- Holds one tube-post carrier upright while a drum carries it round.
- Carriers run in 160 mm tube with a 3.2 wall, and the bore must continue that size.
- Datum: floor of the lower seat. The upper seat's floor is 479.65 above it. Both seats are 160.8 across and 3 deep, round 153.6 holes.
- Ribs hold the two plates apart; this part must never do so.
- The carrier, 5 kg, stands on a floor below and not on this part.
- Air inside is up to 0.3 bar below or above the room's.
- Both ends are bedded in silicone in their seats, which holds the tube and seals the joints.
- A technician must see from outside whether a carrier is in.
- 192 a year.

Clear PVC conveying tube, 160 × 3.2, already has the right bore and shows the carrier, so the part is a sawn length and nothing more.

I cut it to 478.85 mm. That is 0.8 short of the distance between the seat floors, so the plates close on their ribs before they touch the tube. It still sits more than 2 mm deep in the upper seat. The seats are 0.8 over the tube's diameter, which lets ordinary pipe drop in without turning its ends.

Strength is no issue: 0.3 bar gives 0.03 × 78.4 / 3.2 = 0.7 N/mm² in the wall. Under suction the wall could buckle, but with PVC's 3000 N/mm² even a long tube with no help from its ends bears 2 × 3000 / (1 − 0.4²) × (3.2 / 156.8)³ = 0.06 N/mm², twice the load.

The part in CadQuery (millimetres):

```python
"""Chamber."""

import cadquery as cq

TUBE_D = 160  # 160 mm pneumatic conveying tube
TUBE_WALL = 3.2
DRUM_T = 6.35
DRUM_FLOOR, DRUM_TOP = 160, 640
RIB_H = DRUM_TOP - DRUM_T - DRUM_FLOOR
SEAT_DEPTH = 3
CHAMBER_PLAY = 0.8
CHAMBER_L = RIB_H + 2 * SEAT_DEPTH - CHAMBER_PLAY
d = TUBE_D
wall = TUBE_WALL
length = CHAMBER_L

result = cq.Workplane("XY").circle(d / 2).circle(d / 2 - wall).extrude(length)
```
